- Carries the arm of a pneumatic clamp. Going out, it moves 20 mm straight, then turns 90° anticlockwise, seen from the tip, in 9.5 mm. Datum: tip, rod in.
- Arm: 10 mm slot along its length, 3 mm deep, M8 screw. Clamped, it stands square to the cover's pin.
- Cover: 12 mm guide bore; the rod seal sweeps 12.5 to 45.5 mm. A fixed 4.96 mm pin at 51.5 mm, reaching to 3 mm from the axis, makes the turn.
- Spacer, 9 mm bore, seats at 87.1 mm and is 7.5 mm long. The piston follows: 9 mm pilot 4 mm deep, then M8 x 1 for 11.1 mm. Cylinder floor at 110.5 mm.
- Two rubber bumpers, 2 mm thick, end the stroke: one round the rod, in front of the spacer, and one behind the piston.
- Loads: 13.6 N m bending, 2.5 N m torque with the arm blocked, 491 N push.
- 200 mm/s with a 100 g, 80 mm arm. Coolant at the tip.
- The mill has an indexer, no continuous fourth axis; no nitriding. 4,000 a year.

The pin needs hard flanks and the arm a tough core, so the rod is 16MnCr5, case hardened to 60 HRC. Both threads must be masked from the carburising, which would leave them brittle. It is turned, then ground and chromed against coolant.

The groove is 5 mm wide with its floor 2.5 mm from the axis. After the straight, it gathers the turn over 5 mm and ends in a 45° helix, which keeps the arm's starting torque near 0.4 N m. It is milled at four indexer positions. The straight is ground after hardening; the helix is 0.12 mm wider so that distortion can't bind it. The groove stops about 0.9 mm short of the seal's sweep.

Flats 9.9 mm across fit the arm's slot. The arm lies along them, so bending there, with the M8 hole taken out, is about 117 MPa. The tip is drilled 27 mm deep to save weight. An 8.95 mm spigot centres spacer and piston, and an M8 x 1 stud holds them.

CAD program (CadQuery, mm):

```python
"""Rod. Its origin is the shoulder that the spacer is drawn against, 87.1 behind the tip, with +z toward the tip.

Places named ..._Z count from the front face of the cylinder's body, 30.5 behind the tip with the rod in.
"""

import math
import cadquery as cq

ROD = 12
CLAMP_STROKE = 20
SWING_STROKE = 9.5
SWING = 90
STROKE = CLAMP_STROKE + SWING_STROKE
TAP_DRILL = {2.5: 2.05, 4: 3.3, 5: 4.2, 6: 5, 8: 6.8}
DRILL_POINT = 140
SINK = 0.2  # a countersink stands this far outside its thread
EDGE = 0.3  # lead-in on spigots and bores
SLIP = 0.05  # taken off a spigot that slides into its seat
BODY_L = 83
FLOOR_T = 3  # closed rear end
FLOOR_Z = FLOOR_T - BODY_L
PIN_Z = -21
CAM_W, CAM_FLOOR_R, CAM_FILLET = 5, 2.5, 1  # straight flanks, on which 1.7 to 1.9 of the pin's length bears
CAM_LIP, CAM_LIP_ANGLE = 0.25, 30  # chamfer that keeps the lips off the pin and the guide bore
CAM_EASE = 0.12  # the straight locates the arm and is ground; the helix is so much wider, so that it cannot bind after the quench
CAM_EASE_L = 1  # stroke past the straight within which the groove opens to that width
CAM_R = 4.5  # from the axis to the middle of the flank
CAM_BLEND = 5  # stroke over which the swing gathers speed evenly
CAM_RATE = SWING / (SWING_STROKE - CAM_BLEND / 2)  # degrees a millimetre on the helix, which stands at 45 degrees
CAM_END_ANGLE = 105  # the groove runs on at both ends, so that the pin is not the stop even when a bumper gives
CAM_OVERRUN = (CAM_END_ANGLE - SWING) / CAM_RATE
ROD_D = ROD - 0.08  # once chromed it has 0.035 of play in the anodised bore of the cover
TIP_Z = 30.5
TIP_D, TIP_LEAD_L = 11.6, 0.7
TIP_FACE_D, TIP_CHAMFER_L = 10.2, 1.5
FLATS_AF, FLATS_L = 9.9, 3  # seat of the clamp arm: once chromed they enter its 10 mm slot, or a 10 mm spanner
ARM_M, ARM_SINK_D = 8, 8.8  # M8 x 1.25, for the arm's screw
ARM_DEPTH, ARM_DRILL_DEPTH = 11, 27  # drilled on past the thread to lighten the rod
SPIGOT, SPIGOT_L = 9, 11  # centres spacer and piston
STUD_M = 8
STUD_RELIEF_D, STUD_RELIEF_W, STUD_CHAMFER = 6.6, 1.5, 0.7
BUMPER_T = 2
SPACER_L = 7.5
MAGNET_T = 3
WEAR_T = 3
RING_PLAY = 0.2  # round the magnet and the wear ring
PISTON_LAND = 1.5
SEAL_GROOVE_W = 2.5
HEEL_L = 2
BOSS_L = 1.2
PISTON_L = MAGNET_T + WEAR_T + 2 * RING_PLAY + 2 * PISTON_LAND + SEAL_GROOVE_W + HEEL_L
PISTON_Z = FLOOR_Z + BUMPER_T  # its rear face
SHOULDER_Z = PISTON_Z + PISTON_L + SPACER_L
ROD_L = TIP_Z - SHOULDER_Z  # from the shoulder to the tip
STUD_L = SPACER_L + PISTON_L + BOSS_L - 0.4  # from the shoulder to the rear end


def polar(r, angle):
    return r * math.cos(math.radians(angle)), r * math.sin(math.radians(angle))


def turned(points):
    """A round feature, from its corners as (diameter, z)."""
    return cq.Workplane("XZ").polyline([(d / 2, z) for d, z in points]).close().revolve(360, (0, 0), (0, 1))


def point_length(d):
    return d / 2 / math.tan(math.radians(DRILL_POINT / 2))


def drilled_hole(d, depth):
    """A blind hole with its drill point, down from z = 0."""
    return turned([(0, 0), (d, 0), (d, -depth), (0, -depth - point_length(d))])


def tapped_hole(m, depth, drill_depth, sink_d=None):
    """A countersunk thread and the tap drill's hole under it, down from z = 0."""
    sink_d = sink_d or m + 2 * SINK
    thread = turned([(0, 0), (sink_d, 0), (m, (m - sink_d) / 2), (m, -depth), (0, -depth)])
    return thread.union(drilled_hole(TAP_DRILL[m], drill_depth))


def cam_blend(stroke):
    """How far through the blend the pin is: 0 on the straight, 1 on the helix."""
    return min(max(stroke - CLAMP_STROKE, 0) / CAM_BLEND, 1)


def cam_swing(stroke):
    """The swing angle at this stroke: a parabola in the blend, then an even rise."""
    return CAM_RATE * (CAM_BLEND * cam_blend(stroke) ** 2 / 2 + max(stroke - CLAMP_STROKE - CAM_BLEND, 0))


def cam_slope(stroke, r=CAM_R):
    """The groove's angle to the axis in radians, at r from the axis."""
    return math.atan(r * math.radians(CAM_RATE) * cam_blend(stroke))


def cam_half_width(stroke):
    return (CAM_W + CAM_EASE * min(cam_blend(stroke) * CAM_BLEND / CAM_EASE_L, 1)) / 2


def cam_plane(stroke):
    """The plane across the groove, its x along the pin. The pin stands on -x; the helix is right-handed."""
    angle, slope = cam_swing(stroke), cam_slope(stroke)
    return cq.Plane(
        origin=(0, 0, PIN_Z - SHOULDER_Z - stroke),
        xDir=(*polar(1, 180 - angle), 0),
        normal=(*polar(math.sin(slope), 90 - angle), -math.cos(slope)),
    )


def cam_flank(stroke, r):
    """A point of the flank in that plane. The slope changes with r, so the flank is shaped to meet the pin along its length."""
    return r, cam_half_width(stroke) / math.cos(cam_slope(stroke, r) - cam_slope(stroke))


def cam_lip_r(stroke):
    """Where the flank ends and the lip's chamfer begins."""
    return math.sqrt((ROD_D / 2) ** 2 - (cam_half_width(stroke) * math.cos(cam_slope(stroke))) ** 2) - CAM_LIP


def cam_corners(stroke, side):
    """Floor, foot, middle and lip of the flank, and top of the lip chamfer, on one side of the pin's axis."""
    foot, middle, lip = (cam_flank(stroke, r) for r in (CAM_FLOOR_R + CAM_FILLET, CAM_R, cam_lip_r(stroke)))
    floor = (CAM_FLOOR_R, foot[1] - CAM_FILLET)
    top = (ROD / 2, lip[1] + (ROD / 2 - lip[0]) / math.tan(math.radians(CAM_LIP_ANGLE)))
    return [(r, side * across) for r, across in (floor, foot, middle, lip, top)]


def draw_flank(sketch, stroke, middle, end):
    """The flank from the current point: straight, or curved where the groove slopes."""
    if cam_blend(stroke):
        return sketch.spline([middle, end], includeCurrent=True)
    return sketch.lineTo(*end)


def cam_section(stroke):
    """Floor, fillets, flanks and lip chamfers, on the plane across the groove."""
    a, b, c, d, e = cam_corners(stroke, 1)
    section = cq.Workplane(cam_plane(stroke)).moveTo(*a).radiusArc(b, CAM_FILLET)
    section = draw_flank(section, stroke, c, d).lineTo(*e)
    a, b, c, d, e = cam_corners(stroke, -1)
    section = section.lineTo(*e).lineTo(*d)
    return draw_flank(section, stroke, c, b).radiusArc(a, CAM_FILLET).close()


def cam_end(stroke, side):
    """A round end: half the section, turned about the pin's axis."""
    a, b, c, d, e = cam_corners(stroke, side)
    half = cq.Workplane(cam_plane(stroke)).moveTo(CAM_FLOOR_R, 0).lineTo(*a).radiusArc(b, side * CAM_FILLET)
    half = draw_flank(half, stroke, c, d).lineTo(*e).lineTo(ROD / 2, 0).close()
    return half.revolve(180, (0, 0), (1, 0))


def cam_groove(sections=10):
    """The straight, the blend and the helix, and a round end on each side."""
    first, last = -CAM_OVERRUN, STROKE + CAM_OVERRUN
    groove = cam_section(first).extrude(CLAMP_STROKE - first)
    marks = (CLAMP_STROKE, CLAMP_STROKE + CAM_EASE_L, CLAMP_STROKE + CAM_BLEND, last)
    for begin, end in zip(marks, marks[1:]):
        wires = [cam_section(begin + (end - begin) * k / sections).val() for k in range(sections + 1)]
        groove = groove.union(cq.Workplane(obj=cq.Solid.makeLoft(wires)))
    return groove.union(cam_end(first, -1)).union(cam_end(last, 1))


spigot_d, relief_z = SPIGOT - SLIP, -SPIGOT_L - STUD_RELIEF_W
rod = turned([
    (0, -STUD_L), (STUD_M - 2 * STUD_CHAMFER, -STUD_L), (STUD_M, STUD_CHAMFER - STUD_L), (STUD_M, relief_z),
    (STUD_RELIEF_D, relief_z), (STUD_RELIEF_D, -SPIGOT_L), (spigot_d - 2 * EDGE, -SPIGOT_L), (spigot_d, 2 * EDGE - SPIGOT_L),
    (spigot_d, 0), (ROD_D, 0), (ROD_D, ROD_L - FLATS_L - TIP_LEAD_L), (TIP_D, ROD_L - FLATS_L),
    (TIP_D, ROD_L - TIP_CHAMFER_L), (TIP_FACE_D, ROD_L), (0, ROD_L)])
rod = rod.cut(tapped_hole(ARM_M, ARM_DEPTH, ARM_DRILL_DEPTH, ARM_SINK_D).translate((0, 0, ROD_L)))
flats = (
    cq.Workplane("XY", origin=(0, 0, ROD_L))
    .polarArray(FLATS_AF / 2, 0, 360, 2)
    .rect(ROD, ROD, centered=(False, True))
    .extrude(-FLATS_L)
)
rod = rod.cut(flats).cut(cam_groove())

result = rod
```
